- Datum: outer face of a one-piece guide, on its axis; distances run outward (+) or inward (-).
- Job: under a spring, press a glass tube of 10 to 18 mm against two fixed V seats, midway between them. The seats' lips are at +29 mm, their apexes at +34.5 mm.
- Guide: 4.8 mm hole. At -12 mm it ends in a 45 degree recess, 7.2 mm wide, which is the outer stop; the face itself is the inner stop.
- Chamber behind the guide: 9.0 mm wide at -13.2 mm, narrowing to 8.4 mm at -47 mm.
- Spring: 7.7 mm outside, 6.4 mm inside, its end at -13.7 mm at rest. It gives 2.7 N there and 0.25 N more for each mm inward.
- Fingers draw the part inward, with up to 40 N against the stop. An 18 mm tube must then pass in front of the seats.
- Acid and alkali drips, ethanol.
- 40,000 a year.

Whatever holds the tube is wider than the guide's hole, and so is whatever stops the part inside. One end must therefore be formed after the guide is on. I mould jaw and plain stem in polypropylene, and hot-form the stem's end into a collar at assembly.

The stem is 4.5 mm thick. The collar, 8.2 mm across, has a 45 degree cone for the stop, a rim that runs in the chamber as a second bearing, and a 6 mm pilot inside the spring.

The jaw is a V, 15 mm across its mouth and 18 mm long, with leaves about 2 mm thick. Its back rests 33.5 mm out. Drawn in, its tips are at 8.5 mm, 20.5 mm short of the seats' lips. Two ears reach 16 mm from the axis for the fingers. At 20 N on each, the leaves see roughly 20 MPa beside the stem, which polypropylene stands briefly.

The mould parts along the stem and draws along the V's groove, so it needs no slide.

The part in build123d (millimetres):

```python
"""Plunger. The origin is the back of the V, on the stem's axis: at rest, +33.5 mm from the guide's outer face. X runs outward, Z along the V's groove.
BLOCK_END, GUIDE_X, JAW_X and COLLAR_X count outward from a point at -73.5 mm from that face."""

from build123d import *

DRAFT = 1
CORNER = 0.3
BLOCK_END = 66
SHANK_L = 4.5
SOCKET_D = 7.2  # a 45 degree seat for the stem's collar
GUIDE_X = BLOCK_END - SHANK_L
STEM_D = 4.5
JAW_X = 107
JAW_W, JAW_DEPTH, JAW_HALF, JAW_T = 18, 6, 7.5, 2.5
EAR_W, EAR_T, EAR_TIP, EAR_R = 7.5, 2.2, 16, 2
COLLAR_D, COLLAR_L, PILOT_D, PILOT_L = 8.2, 1.2, 6, 1.2
COLLAR_X = GUIDE_X - (COLLAR_D - SOCKET_D) / 2 - COLLAR_L


def moulded_plunger(stem):
    """The jaw on a plain stem, as it leaves the mould."""
    ear_root = JAW_HALF - 0.2
    with BuildPart() as plunger:
        with BuildSketch():  # finger ears
            with Locations((JAW_DEPTH + JAW_T / 2, ear_root)):
                Rectangle(EAR_T, EAR_TIP - ear_root, align=(Align.CENTER, Align.MIN))
        extrude(amount=EAR_W / 2, taper=DRAFT)
        fillet(plunger.edges().group_by(Axis.Z)[-1].sort_by(Axis.Y)[-1], EAR_R)
        mirror(about=Plane.XZ)
        with BuildSketch():  # V jaw
            Polygon((0, 0), (JAW_DEPTH, -JAW_HALF), (JAW_DEPTH + JAW_T, -JAW_HALF), (JAW_T, 0), (JAW_DEPTH + JAW_T, JAW_HALF), (JAW_DEPTH, JAW_HALF), align=None)
        extrude(amount=JAW_W / 2, taper=DRAFT)
        mirror(about=Plane.XY)
        with BuildSketch(Plane.YZ.offset(-stem)):
            Circle(STEM_D / 2)
        extrude(amount=stem + JAW_T - 0.2)
    return plunger.part


cone = (COLLAR_D - STEM_D) / 2
with BuildPart() as plunger:
    with BuildSketch(Plane((COLLAR_X - JAW_X, 0, 0))) as collar:
        Polygon((-PILOT_L, 0), (COLLAR_L + cone, 0), (COLLAR_L + cone, STEM_D / 2), (COLLAR_L, COLLAR_D / 2), (0, COLLAR_D / 2),
                (0, PILOT_D / 2), (-PILOT_L, PILOT_D / 2 - CORNER), align=None)
        fillet(collar.vertices().group_by(Axis.Y)[-1], CORNER)
    revolve(axis=Axis.X)
    add(moulded_plunger(JAW_X - COLLAR_X))

result = plunger.part
```
